- It joins two guide blocks to a tool plate on a vertical axis, past a fixed cover that lies between them. 500 a year.
- Datum: the blocks' top faces, midway between them; u up, v across, h forward.
- Blocks: centred at v ±27, each 27 wide and 45.4 long, M3 threads at ±10 both ways from their centres. The housing's walls reach h -1.
- Cover: 76 wide, from h 9.5 to 14.5.
- Tool plate: back at h 17, 106 wide, M5 screws at u ±17, v ±45.5.
- Belt clamp beneath: M3 screws at u -19 and -5, v -2. An M4 set screw at u -12, v 5.2 must press its wedge from the front.
- Rubber buffers, 165 apart face to face and reaching h 5, end the stroke of at least 100.
- Load: 49 N hanging at h 78; belt pull 60 N.

Reaching round a cover calls for a U, and the U is constant along the travel. I extrude it in 6063-T6, saw it and face both sides. The die serves only 29 m a year, but each piece is spared a deep milled pocket.

The floor is 8.5 thick and passes 1 mm behind the cover. Two risers, 12.5 wide, clear its sides by 2.5 and reach h 17. Screw heads are sunk 3.5 so that they pass under the cover too.

At 58 long the saddle travels 107 between the buffers. Its ends stand 6.3 beyond the blocks, so the buffers strike aluminium and not the blocks' end caps.

The load tips the tool plate with 49 x 61 = 3.0 N m. Over screws 34 apart that is 88 N, or 44 N on each M5.

A small edge underneath, 2 high, aligns one block. The other finds its own place. A threaded M4 hole takes the wedge's set screw.

The model, in build123d:

```python
"""Z saddle. x, y and z run along the brief's u, v and h, but the blocks' top faces lie at z = 25."""

from types import SimpleNamespace
from build123d import *

CLEAR = {3: 3.4, 4: 4.5, 5: 5.5, 6: 6.6}
COUNTERBORE = {3: 6.1, 4: 7.5, 5: 9.5, 6: 11}
COUNTERSINK = 6.72  # ISO 10642 M3
BASE_H = 115
FOOT_H = 15
HIGH_SEAT = 12
RAIL_V = 27
BLOCK_W, BLOCK_H, BLOCK_HOLE_V = 27, 13, 10
STANDARD_BLOCK, LONG_BLOCK = SimpleNamespace(length=34.7, steel=21.7, hole=7.5), SimpleNamespace(length=45.4, steel=32.4, hole=10)
EDGE_V, EDGE_W, EDGE_H = RAIL_V - BLOCK_W / 2, 1.6, 2  # a milled edge under each saddle, for the blocks of one rail
SADDLE_T, SADDLE_SINK, RISER_IN = 8.5, 3.5, 40.5
CLAMP_SCREW = (7, -2)
JAW_SCREW_V = 5.2
Y_MID = 250
Y_TUNNEL_TOP = 20
Z_Y = 341
Z_MID = 447
TOOL_W = 106
TOOL_BACK = 42
TOOL_SCREW_V = 45.5
TOOL_SCREW_PITCH = 34
UP = (0, 0, 1)
RIGHT = (1, 0, 0)
FRONT = (0, -1, 0)
BACK = (0, 1, 0)
HANG = (Align.CENTER, Align.CENTER, Align.MAX)
SIDES = (-1, 1)
BASE = Pos(0, 0, FOOT_H)
LONG_AXIS = dict(rail=450, buffer=20, saddle=96, block=STANDARD_BLOCK, blocks=(-25, 25), clamp_u=0, switch=176, idler=-201, motor=219)
Y = SimpleNamespace(name="Y", on="frame", moves="table", floor=-3, seat=2.5, clamp=Y_TUNNEL_TOP, at=-54, speed=500, **LONG_AXIS)
Z = SimpleNamespace(name="Z", on="carriage", moves="head", floor=-4, seat=HIGH_SEAT, clamp=HIGH_SEAT + BLOCK_H, at=-11, speed=300,
                    rail=200, buffer=10, saddle=58, block=LONG_BLOCK, blocks=(0,), clamp_u=-12, switch=59.5, idler=-92, motor=95.5)
Y.frame = BASE * Plane((0, Y_MID, BASE_H - Y.floor), BACK, UP).location
Z.frame = BASE * Plane((0, Z_Y, Z_MID), UP, FRONT).location


def facing(point, way=UP):
    """A place at the point, with its z axis along the way."""
    return Plane(origin=point, z_dir=way).location


def corners(a, b, z=0, about=(0, 0)):
    """The four points at plus and minus a and b."""
    return [(about[0] + i * a, about[1] + j * b, z) for i in SIDES for j in SIDES]


def span(a0, a1, b0, b1, mode=Mode.ADD):
    """A rectangle between two pairs of edges, in the open sketch."""
    with Locations(((a0 + a1) / 2, (b0 + b1) / 2)):
        Rectangle(abs(a1 - a0), abs(b1 - b0), mode=mode)


def drawn(section, x0, x1):
    """A length of an extruded section, along x."""
    extrude(Plane.YZ.offset(x0) * section, amount=x1 - x0, dir=RIGHT)


def drilled(mouths, way, d, depth):
    """Holes that go in against the way."""
    with Locations(*[facing(p, way) for p in mouths]):
        Cylinder(d / 2, depth, align=HANG, mode=Mode.SUBTRACT)


def counterbored(mouths, way, size, sink, depth):
    drilled(mouths, way, CLEAR[size], depth)
    drilled(mouths, way, COUNTERBORE[size], sink)


def block_holes(axis, w):
    return [p for u in axis.blocks for s in SIDES for p in corners(axis.block.hole, BLOCK_HOLE_V, w, (u, s * RAIL_V))]


def clamp_holes(axis, sink):
    return [(axis.clamp_u + s * CLAMP_SCREW[0], CLAMP_SCREW[1], axis.seat + BLOCK_H + SADDLE_T - sink) for s in SIDES]


def saddle_section(out, top, stock):
    """A plate on the guide blocks, with two risers that reach round the cover."""
    low = HIGH_SEAT + BLOCK_H
    with BuildSketch() as section:
        span(-out, out, low, top + stock)
        span(-RISER_IN, RISER_IN, low + SADDLE_T, top + stock, Mode.SUBTRACT)
        for s in SIDES:
            span(s * EDGE_V, s * RISER_IN, low - stock, low + SADDLE_T)
        span(-EDGE_V - stock, EDGE_W - EDGE_V, low - EDGE_H, low)
    return section.sketch


def saddle_features(axis):
    top = axis.seat + BLOCK_H + SADDLE_T
    counterbored(block_holes(axis, top), UP, 3, SADDLE_SINK, SADDLE_T)
    drilled([(axis.clamp_u, JAW_SCREW_V, top)], UP, 4, SADDLE_T)
    if axis is Y:
        with Locations(*clamp_holes(axis, 0)):
            CounterSinkHole(CLEAR[3] / 2, COUNTERSINK / 2, counter_sink_angle=90)
    else:
        counterbored(clamp_holes(axis, 0), UP, 3, SADDLE_SINK, SADDLE_T)


with BuildPart() as saddle:
    drawn(saddle_section(TOOL_W / 2, TOOL_BACK, 0), -Z.saddle / 2, Z.saddle / 2)
    saddle_features(Z)
    drilled(corners(TOOL_SCREW_PITCH / 2, TOOL_SCREW_V, TOOL_BACK), UP, 5, TOOL_BACK - Z.clamp)

result = saddle.part
```
